This is the first of two plastic layers on a pressed steel plier handle. It gives the soft outer layer something to fuse to.

- Handle: a chromed channel, 13.6 mm wide outside and 9.6 mm inside, with its back rounded to 6.5 mm and its mouth toward the other handle.
- Datum: handle bolt axis, x along the grip, z toward the back. Holes of 3 mm pass through both walls at (45, 16), (75, 17.5) and (105, 19.8).
- The outer layer starts at x = 37 and also lines the channel's walls. A band of this layer should show in front of it.
- A spring leg bears inside the channel near x = 26 and must stay clear.
- The hand squeezes with 300 N, often in wet gloves; the layer must not creep along the handle.
- Needed: 40,000 a year.

Plastic won't hold to chrome by itself, so this layer has to be locked on by its shape. I mould a firm TPE directly over the plated handle, 0.9 mm thick on the outside and round the rim.

It also fills the six wall holes. These plugs end at the channel's inner walls, where the next layer's lining can fuse with them and tie both sides together.

The channel itself stays bare in this shot. The mould's core can then fill it and hold the handle along its whole length, which keeps so thin a wall even. The sides lean out by 1° toward the mouth for release.

The layer starts at x = 30, behind the spring's leg, and shows as a 7 mm band. Its front edges are rounded by 0.5 mm.

The model, in FreeCAD:

```python
"""Inner grip."""

from math import radians, tan
import FreeCAD as App
import Part
from FreeCAD import Vector

TAIL_THICK = 9.2
SHEET, CHANNEL, BACK_R = 2, TAIL_THICK + 0.4, 6.5
HALF = CHANNEL / 2 + SHEET
BACK = [(-24, 34.6), (11.5, 27.6), (55.5, 26.4), (105, 28.7), (146, 28.8)]  # hollow behind the nose, crowned under the hand
CROTCH, CHIN, TIP = (13, 7.9), (129.5, 17.8, 22), (139.5, 36)
COAT = 0.9
INNER_GRIP_FROM = 30
GRIP_EDGE_R = 0.5
DRAFT, DRAFT_Z = 1, 16  # the walls lean out toward the mouth
KEY_D, KEYS = 3, ((45, 16), (75, 17.5), (105, 19.8))  # coat and lining fuse through these holes, since TPE doesn't bond to chrome


def spline(points):
    """A smooth curve through the points."""
    curve = Part.BSplineCurve()
    curve.interpolate(points)
    return curve


def extrude_across(face):
    """A face in the XZ plane, extruded to both sides beyond the handle's width."""
    return face.translated(Vector(0, -2 * HALF, 0)).extrude(Vector(0, 4 * HALF, 0))


def back_points(grow, count=12):
    """Points along the handle's back, so far outside its outer skin."""
    back = spline([Vector(x, 0, z) for x, z in BACK])
    edge, length = back.toShape(), back.length()
    points = []
    for n in range(count + 1):
        parameter = back.parameterAtDistance(length * n / count, back.FirstParameter)
        point, tangent = edge.valueAt(parameter), edge.tangentAt(parameter)
        points.append(Vector(point.x - tangent.z * grow, 0, point.z + tangent.x * grow))
    return points


def channel_form(grow, lean=0):
    """All that lies inside the handle's outer skin, grown by so much, its walls leaning by so many degrees."""
    back = back_points(grow)
    ends = Part.makePolygon([back[-1], Vector(back[-1].x, 0, 0), Vector(back[0].x, 0, 0), back[0]])
    side = extrude_across(Part.Face(Part.Wire([spline(back).toShape()] + ends.Edges)))
    low, high = -5, 40
    low_y, high_y = [HALF + grow + (DRAFT_Z - z) * tan(radians(lean)) for z in (low, high)]
    section = [(-low_y, low), (low_y, low), (high_y, high), (-high_y, high), (-low_y, low)]
    walls = Part.Face(Part.makePolygon([Vector(-50, y, z) for y, z in section])).extrude(Vector(250, 0, 0))
    form = side.common(walls)
    return form.makeFillet(BACK_R + grow, [edge for edge in form.Edges if not isinstance(edge.Curve, Part.Line)])


def trim_form(grow):
    """All that lies above the handle's trim line, grown by so much."""
    x, z, radius = CHIN
    outline = [CROTCH, (x, z), TIP, (CROTCH[0], TIP[1]), CROTCH]
    side = Part.Face(Part.makePolygon([Vector(px, 0, pz) for px, pz in outline]))
    if grow:
        side = side.makeOffset2D(grow, join=2)  # sharp corners
    form = extrude_across(side)
    chin = min(form.Edges, key=lambda edge: edge.CenterOfMass.distanceToPoint(Vector(x, 0, z)))
    return form.makeFillet(radius + grow, [chin])


def make_handle():
    """The handle behind its ears, with the channel still solid."""
    handle = channel_form(0).common(trim_form(0))
    for x, z in KEYS:
        handle = handle.cut(Part.makeCylinder(KEY_D / 2, 4 * HALF, Vector(x, -2 * HALF, z), Vector(0, 1, 0)))
    return handle


def coated(thick, start):
    """The handle from start to its tip, with a coat so thick outside and round the rim, and a lining."""
    body = (
        channel_form(thick, DRAFT)
        .cut(channel_form(-SHEET - COAT, DRAFT))
        .common(trim_form(thick))
        .common(Part.makeBox(200, 100, 100, Vector(start, -50, -50)))
    )

    def is_rim(face):
        u0, u1, v0, v1 = face.ParameterRange
        normal = face.normalAt((u0 + u1) / 2, (v0 + v1) / 2)
        return normal.z < 0 and abs(normal.y) < 1e-6 and face.BoundBox.YLength > SHEET

    rim = [face.Edges for face in body.Faces if is_rim(face)]

    def bounds_rim(edge):
        return edge.CenterOfMass.x > start + 1 and sum(any(edge.isSame(other) for other in edges) for edges in rim) == 1

    body = body.makeFillet(thick, [edge for edge in body.Edges if bounds_rim(edge)])
    front = min(body.Faces, key=lambda face: face.CenterOfMass.x)
    return body.makeFillet(GRIP_EDGE_R, front.Edges)


def make_inner_grip():
    """The first coat leaves the channel bare, so that the mould's core holds the handle along its whole length."""
    return coated(COAT, INNER_GRIP_FROM).cut(channel_form(-SHEET)).cut(make_handle())


result = make_inner_grip()
Part.show(result)
```
